A camera in an ellipsometer sees the sample through a tube lens. The two must be joined at the right distance, on one axis and in the dark. Distances run forward from the camera's flange.

- Camera: C-mount, internal thread 25.4 x 0.794 mm, 5 mm deep. The sensor lies 17.526 mm behind the flange. The camera stands on its own bracket.
- The lens comes in a cell 25.38 mm in diameter and 8 mm long. Its rear vertex is 1.27 mm ahead of the cell's rear face and must be 122.4 mm from the sensor.
- A ring threaded 26.29 x 0.635 mm, 3 mm thick, holds the cell from the front.
- The lens has an 18 mm aperture.
- A clamp of 32 mm bore grips the part from 42 to 62 mm.
- A rotating shaft ends at 122 mm and must stay free.
- Stray light must not reach the sensor.
- Make 30 a year.

Focus depends on one length, from the camera's flange to the floor of the lens seat: 122.4 - 1.27 - 17.526 = 103.6 mm. Making the tube in one piece leaves no joint to add error to it.

It is turned from 6061. The outside, which the clamp holds, and the lens seat are cut in one chucking, so the lens runs true to the clamp. The outside is 31.96 mm, a sliding fit in the 32 mm clamp.

At the front, a 25.4 mm seat takes the cell, with the ring's thread ahead of it. The tube ends 117.1 mm from the flange, 4.9 mm short of the rotating shaft.

A 4 mm threaded spigot enters the camera's 5 mm thread, so the shoulder meets the flange before the spigot bottoms. The bore narrows from 22 to 20 mm toward the camera. This still clears the 18 mm aperture and leaves 2.15 mm of wall under the spigot's run-out groove. Black anodising inside and out cuts reflections.

The model, in build123d:

```python
"""Lens tube. z = 0 is its front rim and z runs back toward the camera, whose flange lies at z = 117.1."""

import math
from typing import NamedTuple
from build123d import *

LEAD_IN = 0.5
OPTIC_D = 25.4
OPTIC_THREAD = 26.29
RELIEF_W, RELIEF_OVER, RELIEF_UNDER = 1.2, 0.3, 1.1  # run-out grooves of the fine threads: width, over a bore's thread, under a spigot's


class Achromat(NamedTuple):
    """A cemented doublet: radii of crown and flint, thickness on the axis, back focal length, diameter."""
    crown: float
    flint: float
    thick: float
    back: float
    d: float = 20

    @property
    def bulge(self):
        """How far the flint's vertex stands behind the edge on which the lens rests."""
        return self.flint - math.sqrt(self.flint ** 2 - (self.d / 2) ** 2)

    def height(self, d):
        """The crown's height over that edge, at diameter d."""
        return self.thick - self.bulge - self.crown + math.sqrt(self.crown ** 2 - (d / 2) ** 2)


TUBE_LENS = Achromat(68, 220, 5, 122.4)
TUBE_D, TUBE_BORE, LENS_SEAT, LENS_TUBE_THROAT, CLAMP_PLAY = 32, 22, 12, 20, 0.04
LENS_THREAD_L = 7
LENS_MOUNT_L = 8
LENS_DEEP = 6.5
LENS_FLOOR = LENS_SEAT - LENS_DEEP + LENS_MOUNT_L
C_THREAD = 25.4
C_SPIGOT = 4
C_FLANGE = 17.526
LENS_TUBE_L = round(LENS_SEAT + TUBE_LENS.bulge + TUBE_LENS.back - C_FLANGE, 1)


def outline(points):
    """A face through (x, y) or (x, y, corner radius)."""
    flat = [point[:2] for point in points]
    clockwise = sum((b[0] - a[0]) * (b[1] + a[1]) for a, b in zip(flat, flat[1:] + flat[:1])) > 0
    with BuildSketch(mode=Mode.PRIVATE) as face:
        Polygon(*(flat[::-1] if clockwise else flat), align=None)
        for x, y, radius in [point for point in points if len(point) == 3]:
            fillet(face.vertices().sort_by_distance((x, y, 0))[0], radius)
    return face.sketch


def turned(profile, mode=Mode.ADD, at=Pos()):
    """A profile of (diameter, z) revolved about the z of a place."""
    revolve(at * (Plane.XZ * outline([(d / 2, *rest) for d, *rest in profile])), Axis(at), mode=mode)


def inside_thread(d, mouth, end):
    """The profile of a fine thread in a bore, from its mouth to the floor of its run-out."""
    last = end + math.copysign(RELIEF_W, mouth - end)
    return [(d, mouth), (d, last), (d + RELIEF_OVER, last), (d + RELIEF_OVER, end)]


def spigot_thread(d, shoulder, tip):
    """The profile of a fine thread on a spigot, from the run-out at its shoulder to its chamfered tip."""
    out = math.copysign(1, tip - shoulder)
    return [(d - RELIEF_UNDER, shoulder), (d - RELIEF_UNDER, shoulder + out * RELIEF_W), (d, shoulder + out * RELIEF_W), (d, tip - 0.4 * out), (d - 0.8, tip)]


def lens_mouth():
    """The front of a lens tube, from its skin in to its bore: chamfer, thread for the ring, seat of the lens mount."""
    skin = TUBE_D - CLAMP_PLAY
    return [(skin, LEAD_IN), (skin - 2 * LEAD_IN, 0), *inside_thread(OPTIC_THREAD, 0, LENS_THREAD_L), (OPTIC_D, LENS_THREAD_L), (OPTIC_D, LENS_FLOOR), (TUBE_BORE, LENS_FLOOR)]


end = LENS_TUBE_L + C_SPIGOT
with BuildPart() as tube:
    turned([*lens_mouth(), (TUBE_BORE, 2 * LENS_SEAT), (LENS_TUBE_THROAT, 2 * LENS_SEAT), (LENS_TUBE_THROAT, end),
            *reversed(spigot_thread(C_THREAD, LENS_TUBE_L, end)), (TUBE_D - CLAMP_PLAY, LENS_TUBE_L)])

result = tube.part
```
